Design the post that holds a bright marker rod at the side of a pack cart. Forklift drivers steer by the rod, so it must be visible from outside and protected from front and rear.

Datum is the end face of the arm that carries the post, 80 x 80, with its middle 60 above the floor. The rod is 25 in diameter, upright, 82.5 out from that face and on the arm's centre line. It reaches from 20 to 615 above the floor and is held by a cap and a foot, designed separately.

The post also tells the control that the cart is in. An inductive switch looks at it from outside, with its face 103 out, 50 above the floor and 36 ahead of the centre line. It sees steel within 5 mm.

Allow a 1 kN knock at the top, from front or rear. Make 80 a year.

A channel that opens outwards does all three jobs. Its back is welded to the arm, its two flanges guard the rod from front and rear, and the open side shows it.

The section is 100 x 80 with 8 mm walls, in S235, 595 long so that it covers the rod's full height. No channel is rolled with flanges of 100 on a back of 80, so it is welded from three strips of 8 mm plate: a back 80 wide and, standing on it, two flanges 92 wide. The 80 width matches the arm. The flanges end 100 out, 5 beyond the rod's surface, so a truck that brushes past meets them first.

The front flange's edge is the switch's target. It lies 36 ahead of the centre line, 3 from the switch's face, and its 8 mm thickness gives the switch some steel to see.

A 1 kN knock at the top bends the post above the arm at 515,000 / 56,400 = 9 MPa. The post itself has no holes; cap and foot are welded on.

CAD program (CadQuery, mm):

```python
"""Feeler post."""

import cadquery as cq

OUTRIGGER_WIDTH = 80
OUTRIGGER_BOTTOM = 20
FEELER_POST = (100, OUTRIGGER_WIDTH, 615 - OUTRIGGER_BOTTOM)
wall = 8

length, width, height = FEELER_POST

result = (
    cq.Workplane("XY")
    .box(length, width, height)
    .cut(
        cq.Workplane("XY")
        .box(length, width - 2 * wall, height)
        .translate((wall, 0, 0))
    )
)
```
